The domed base of an indoor robot has two service openings, one at the front and one at the back. Each needs a cover that is taken off for service and lies flush with the dome. All positions are seen from the front, from the dome's centre.

- Dome: 325 mm radius. The cover's seat is sunk to 322 mm radius, in a recess 340 mm wide and 140 mm high whose middle is 118 mm up. A cove of 5 mm radius joins the seat to the recess's sides.
- Opening in the seat: 280 x 114 mm, same middle.
- M3 threads in the seat, square to its surface: 155 mm to each side, at 63 and 173 mm up.
- The dome is nylon and can swell by 0.8 %; the cover must neither buckle nor crack.
- Shoes knock it, and it is wiped with damp cloths. It is painted with the dome.
- 600 a year, both openings being identical.

A shallow piece of a sphere is easy to form from sheet over a simple mould, and 600 a year suits that. ABS is tough against shoes, hardly swells with damp and takes paint.

The inside is formed to the seat's 322 mm radius. At 2.6 mm thick the outside ends 0.4 mm below the dome, so the cover's edge doesn't stand out to catch a cloth or a shoe. Only the screws do, by 2 mm with a 0.8 mm washer and a round head of 1.65 mm. The outline is 330 x 130 mm, 5 mm inside the recess all round, and laps the opening by 25 mm at the sides and 8 mm above and below.

The dome swells and the cover doesn't. Along the curved seat, each screw is 175 mm from the middle of the four, so each thread can move 1.4 mm. Holes of 5.8 mm, as drawn, leave an M3 screw just 1.4 mm to every side, and nothing for a thread that sits a little off its place. They must be opened to 6.2 mm before the cover is made, which leaves 1.6 mm. The screws need washers wide enough to cover such holes. With a screw 1.6 mm off the middle, the hole's far edge is 4.7 mm from the screw's axis, and a 9 mm washer reaches only 4.5 mm. Washers of 12 mm, still 0.8 mm thick, lap that edge by 1.3 mm.

CAD program (OpenSCAD, mm):

```openscad
// Hatch. It faces -Y with Z up, and the origin is 10 mm below the dome's centre.

$fn = 96;

DOME_R = 325;
DOME_Z = 10;
RECESS = 3;
HATCH_W = 330;
HATCH_H = 130;
HATCH_Z = 128;
HATCH_T = 2.6;
HATCH_SCREWS = [310, 110];
HATCH_HOLE = 5.8;

// The part of the dome that the shell spans, in whole degrees
LATITUDES = [8, 36];
SWEEP = 80;

function arc(r, from, to) =
    let (step = from < to ? 1 : -1)
    [for (a = [from:step:to]) r * [cos(a), sin(a)]];

function corners(w, h, x = 0, y = 0) =
    [for (j = [-1, 1], i = [-1, 1]) [x + i * w / 2, y + j * h / 2]];

// A place on the front of a sphere, with Z along the normal.
module on_ball(r, x, z, centre = 0) {
    y = -sqrt(r^2 - x^2 - (z - centre)^2);
    translate([x, y, z])
        rotate([0, acos((z - centre) / r), atan2(y, x)])
            children();
}

module hatch_outline(grow = 0) {
    translate([0, HATCH_Z])
        square([HATCH_W + 2 * grow, HATCH_H + 2 * grow], center = true);
}

// The front of a spherical shell, centred on -Y
module shell(r, t) {
    rotate([0, 0, -90 - SWEEP / 2])
        rotate_extrude(angle = SWEEP, $fn = 360)
            polygon(concat(
                arc(r + t, LATITUDES[0], LATITUDES[1]),
                arc(r, LATITUDES[1], LATITUDES[0])
            ));
}

module cover(r, centre, t, hole) {
    difference() {
        intersection() {
            translate([0, 0, centre])
                shell(r - RECESS, t);
            rotate([90, 0, 0])
                linear_extrude(r + t)
                    hatch_outline();
        }
        for (p = corners(HATCH_SCREWS[0], HATCH_SCREWS[1], 0, HATCH_Z))
            on_ball(r - RECESS, p[0], p[1], centre)
                cylinder(h = 3 * t, d = hole, center = true);
    }
}

cover(DOME_R, DOME_Z, HATCH_T, HATCH_HOLE);
```
